Anyone near a robotic mower must be able to stop it with one press on top. This is the red key they hit. Heights are from the deck; distances from the axis of its guide.

- Guide: an upright tube, 28 high, bore 10.4 at the foot and 11 at the top, outside 15. The bore starts 4 below the deck. Two slots at the top, left and right, 2.8 wide and 8 deep, reach 8 from the axis.
- Travel: 2.5 down.
- A spring round the guide, 18.2 across, pushes up with 11 N at a height of 30.5, and 13 N when pressed.
- Switch button: 12 across, 19 behind the axis, top at 5.8, stroke 2.5.
- Hinge lugs behind the guide rise to 22, from 18 beside the midline.
- The hood's edge can slide to 30 ahead of the axis; stay under 14 there.
- A lid leaves 46 of width.
- Hard palm blows, sun, rain; water must not pass the guide.
- 30,000 a year.

A palm blow should end on the guide, not on the switch. Two crossed ribs under the head seat the spring at 30.5. Alone, only the lengthwise one would land on the guide's rim after 2.5, on two spots of 1.6 by 1.9; the other lies over the slots. At 45 MPa these 6 mm² of ASA would yield at about 280 N, which a hard palm blow can exceed. So a collar 15 across round the stem, its underside also at 30.5, lands on some 65 mm², which yield at about 2900 N. It makes the top up to 4.7 thick there, so a slight sink mark may show. A separate hollow finger, 8 across, starts 0.4 above the button, so it presses it by 2.1 and never bottoms it.

The head is 41 long and 43 wide, with 2 mm walls. Its rear lower edge is raised to 27, which clears the hinge lugs by 5, or 2.5 when pressed. A low nose covers the deck ahead and stays at 11, under the hood's edge.

Two ribs on the stem run in the guide's slots and stop the key from turning off its switch. At the stem's foot a neck 8.15 across takes an O-ring against rain; a screw from below, with spacer and washer, closes that groove and keeps the key in.

Red ASA suits the sun. The mould's parting steps up with the lower edge.

CAD program (CadQuery, mm):

```python
"""Stop key. The origin lies on the ground under the mower's rear axle and the nose points to -x: the deck is at z = 232, the guide's axis at x = -66."""

import math
import cadquery as cq

DRAFT = 0.7  # degrees, on bosses, ribs and guides
PILOT = 3.3
CONSOLE_Z = 232
PANEL_SEAL = (1, 0.8)
KEY_NOSE = ((-109, 0, 6), (-68, 33, 4))
KEY_HEAD = ((-83, 0, 8), (-64, 22, 7), (-38, 22.5, 7))
KEY_Z, KEY_NOSE_Z, KEY_NOTCH, KEY_TOP, KEY_TILT, KEY_WALL = 235, 243, (-67.5, 259), (-41, 269), 6, 2
STEM_X, STEM_D, STEM_Z, GUIDE_TOP, STOP_TRAVEL = -66, 10, 228, 260, 2.5
KEY_GROOVE = (8.15, 2.2)
KEY_SPACER = 5
KEY_COLLAR = 15
BUTTON_X = -47
BUTTON_Z = CONSOLE_Z + PANEL_SEAL[1]
BUTTON_H = 5
BUTTON_GAP = 0.4


def tan(degrees):
    return math.tan(math.radians(degrees))


def outline(plan, z, grow):
    """A plan's outline at height z, both halves, moved outward by grow."""
    ring = [*plan, *((x, -y, r) for x, y, r in reversed(plan) if y)]
    arcs = []
    for before, (x, y, radius), after in zip(ring[-1:] + ring[:-1], ring, ring[1:] + ring[:1]):
        m = cq.Vector(before[1] - y, x - before[0], 0).normalized()
        n = cq.Vector(y - after[1], after[0] - x, 0).normalized()
        radius += grow
        centre = cq.Vector(x, y, z) + (m + n) * ((grow - radius) / (1 + m.dot(n)))
        arcs.append([centre + way * radius for way in (m, (m + n).normalized(), n)])
    edges = []
    for arc, following in zip(arcs, arcs[1:] + arcs[:1]):
        edges += [cq.Edge.makeThreePointArc(*arc), cq.Edge.makeLine(arc[2], following[0])]
    return cq.Wire.assembleEdges(edges)


def block(plan, z0, z1, grow, draft):
    """A plan raised from z0 to z1, narrowing by its draft."""
    ends = [outline(plan, z0, grow), outline(plan, z1, grow - (z1 - z0) * tan(draft))]
    return cq.Workplane(obj=cq.Solid.makeLoft(ends, True))


def turned(x, *points):
    """A profile of radius, z points turned about the upright axis at x."""
    plane = cq.Plane(origin=(x, 0, 0), xDir=(0.8, 0.6, 0), normal=(0.6, -0.8, 0))
    return cq.Workplane(plane).polyline(points).close().revolve(360, (0, 0, 0), (0, 1, 0))


def peg(x, d, z0, z1, draft):
    """A round of diameter d at z0 that narrows by its draft toward z1."""
    return turned(x, (0, z0), (d / 2, z0), (d / 2 - (z1 - z0) * tan(draft), z1), (0, z1))


def web(a, b, z0, z1, thickness=2.4):
    """A rib from a to b that stands on z0."""
    along = cq.Vector(b[0] - a[0], b[1] - a[1], 0)
    length, lean = along.Length, abs(z1 - z0) * tan(DRAFT)
    plane = cq.Plane(origin=((a[0] + b[0]) / 2, (a[1] + b[1]) / 2, z0), xDir=along, normal=(0, 0, 1))
    return (
        cq.Workplane(plane)
        .rect(length, thickness)
        .workplane(offset=z1 - z0)
        .rect(length - 2 * lean, thickness - 2 * lean)
        .loft(ruled=True)
    )


def wedge(*points):
    """A side profile carried across the mower."""
    return cq.Workplane("XZ", origin=(0, 260, 0)).polyline(points).close().extrude(520)


def key_ribs():
    """Two ribs on the key's stem that keep it from turning."""
    return web((STEM_X, -7.2), (STEM_X, 7.2), GUIDE_TOP + STOP_TRAVEL + 3, GUIDE_TOP - 5)


def key_top(depth):
    x, z = KEY_TOP
    return wedge(*((x + run, z - depth + run * tan(KEY_TILT)) for run in (-80, 20)), (x + 20, 300), (x - 80, 300))


def key_notch():
    x, z = KEY_NOTCH
    return wedge((x - 0.6, KEY_Z - 2), (x, z), (0, z), (0, KEY_Z - 2))


def key_body(depth=0):
    head = block(KEY_HEAD, KEY_Z - depth, 280, -depth, 2.5).cut(key_top(depth))
    head = head.faces(">Z").edges().fillet(3 - depth)
    nose = block(KEY_NOSE, KEY_Z - depth, KEY_NOSE_Z - depth, -depth, 4)
    nose = nose.faces(">Z").edges().fillet(2.4 - depth)
    return head.union(nose)


seat, foot, end = GUIDE_TOP + STOP_TRAVEL, BUTTON_Z + BUTTON_H + BUTTON_GAP, STEM_Z + KEY_SPACER
neck, shoulder = KEY_GROOVE[0] / 2, end + KEY_GROOVE[1]

key = key_body().cut(key_body(KEY_WALL)).cut(key_notch())

within = key_body(1)
for a, b in (((STEM_X - 20, 0), (BUTTON_X, 0)), ((STEM_X, -24), (STEM_X, 24))):  # ribs that seat the spring; the second lies over the guide's slots
    key = key.union(web(a, b, KEY_TOP[1], seat, 1.8).intersect(within))
key = key.union(peg(STEM_X, KEY_COLLAR, seat, KEY_TOP[1], -DRAFT).intersect(within))  # the collar that lands on the guide

# the O-ring travels with the stem, in a groove between its shoulder and the spacer
stem = turned(
    STEM_X,
    (0, end),
    (neck, end),
    (neck, shoulder),
    (STEM_D / 2 + 0.05, shoulder),
    (STEM_D / 2 + 0.25, GUIDE_TOP - 6),
    (STEM_D / 2 + 0.4, seat + 3),
    (0, seat + 3),
)
key = key.union(stem).union(key_ribs())
key = key.cut(peg(STEM_X, PILOT + 0.1, end, seat + 1.5, 0.55))

# the finger that presses the switch
key = key.union(peg(BUTTON_X, 8, foot, KEY_TOP[1] - 1.8, -DRAFT))
key = key.cut(peg(BUTTON_X, 5, foot, KEY_TOP[1] - 3, DRAFT))

result = key
```
